- Bridges from a vertical ball guide and lead screw to a round sleeve that lifts wafers by 10 mm.
- Datum: x and y from the middle of the machine's base; z = 0 is the yoke's underside.
- Sleeve on top, axis at x = 65.5: pilot 49.96, 6 long; 3.4 screw holes at radius 29.5, at 45, 135, 225 and 305 degrees; 5 mm air holes on that radius at 0, 90, 180 and 270.
- Guide carriage below, with M4 threads at (-20, ±9).
- Lead nut below, at (4, 0): body 10.2, four M3 threads at radius 8, on the diagonals.
- End stop at (4, 24): a 7 mm stem through the yoke, with 12 mm shoulders below and above.
- The sleeve runs 1 clear of a fixed barrel and must be centred on it at assembly. Barrel and lead screw stand in bores of one plate.
- Screw heads reach up to z = -1.65 beneath it.
- Worst load: 20 N down at (192, -86).
- 150 a year.

All neighbours meet level faces, so a flat plate serves: 6.35 aluminium, milled to outline and anodised. The thickness takes the whole 6 mm pilot in a 50 bore, and gives the sleeve's M3 screws through threads.

In plan it is a disc of radius 38 round the sleeve, joined to an arm 62 wide. The weakest section crosses the bore and two air holes, where 16 of width is left: 20 N x 126 mm / 107 mm3 = 24 MPa in bending, with twist on top; yield is 275.

The sleeve is fixed to the yoke by its pilot, so the yoke itself must shift to centre it. Its carriage holes are therefore 4.5 for M4. That lets the yoke shift 0.25 each way on the carriage. The lead nut need not follow so far: barrel and lead screw stand in one plate, so a yoke centred on the barrel, and turned until the nut is free, has its nut hole over the screw. The fits of barrel, sleeve and screw add up to 3 x 0.02 = 0.06 each way. The nut's body has 0.15 in its hole and its screws 0.2, which leaves 0.09 for the places of the milled holes, so the nut does not bind.

The stop's hole is 8.5: it clears the stem, yet leaves the plate resting on the 12 mm shoulders. Air holes continue the sleeve's.

The model, in OpenSCAD:

```openscad
// Lift yoke.

$fn = 96;

PLATE = 6.35;
EDGE = 0.4;
CLEAR_3 = 3.4;
CLEAR_4 = 4.5;
AXIS_X = 65.5;
QUARTERS = [45, 135, 225, 315];
SCREW_X = 4;
LEAD_NUT_D = 10.2;
LEAD_NUT_SCREW_R = 8;
YOKE_R = 38;
YOKE_W = 62;
YOKE_X = -29;
YOKE_FILLET = 8;
SLEEVE_PILOT = 50;
SLEEVE_SCREW_R = 29.5;
SLEEVE_VENT_D = 5;
SLEEVE_SCREW_ANGLES = [45, 135, 225, 305];  // uneven, so that the sleeve goes on only one way round
CARRIAGE_X = -24;
CARRIAGE_T = 8;
CARRIAGE_SCREW_Y = 9;
STOP_X = SCREW_X;
STOP_Y = 24;
STOP_STEM = 7;
LEAD_NUT_HOLE = LEAD_NUT_D + 0.3;
STOP_HOLE = STOP_STEM + 1.5;
eps = 0.01;

function ring(radius, angles, turn = 0, x = 0) =
    [for (a = angles) [x + radius * cos(a + turn), radius * sin(a + turn)]];

module drill(points, d) {
    for (p = points)
        translate([p[0], p[1], -eps])
            cylinder(d = d, h = PLATE + 2 * eps);
}

// An H7 bore with its lead-in.
module fit_bore(point, d) {
    drill([point], d);
    translate([point[0], point[1], PLATE - EDGE])
        cylinder(r1 = d / 2, r2 = d / 2 + EDGE + eps, h = EDGE + eps);
}

module plan() {
    offset(r = -YOKE_FILLET) offset(delta = YOKE_FILLET) {
        translate([AXIS_X, 0])
            circle(YOKE_R, $fn = 192);
        offset(r = YOKE_FILLET) offset(delta = -YOKE_FILLET)
            translate([YOKE_X, -YOKE_W / 2])
                square([AXIS_X - YOKE_X, YOKE_W]);
    }
}

YOKE_SCREWS = [for (side = [-1, 1]) [CARRIAGE_X + CARRIAGE_T / 2, side * CARRIAGE_SCREW_Y]];

difference() {
    linear_extrude(PLATE) plan();
    fit_bore([AXIS_X, 0], SLEEVE_PILOT, $fn = 192);
    drill(ring(SLEEVE_SCREW_R, SLEEVE_SCREW_ANGLES, x = AXIS_X), 3);  // M3
    drill(ring(SLEEVE_SCREW_R, QUARTERS, 45, AXIS_X), SLEEVE_VENT_D);
    drill([[SCREW_X, 0]], LEAD_NUT_HOLE);
    drill(ring(LEAD_NUT_SCREW_R, QUARTERS, x = SCREW_X), CLEAR_3);
    drill(YOKE_SCREWS, CLEAR_4);
    drill([[STOP_X, STOP_Y]], STOP_HOLE);
}
```
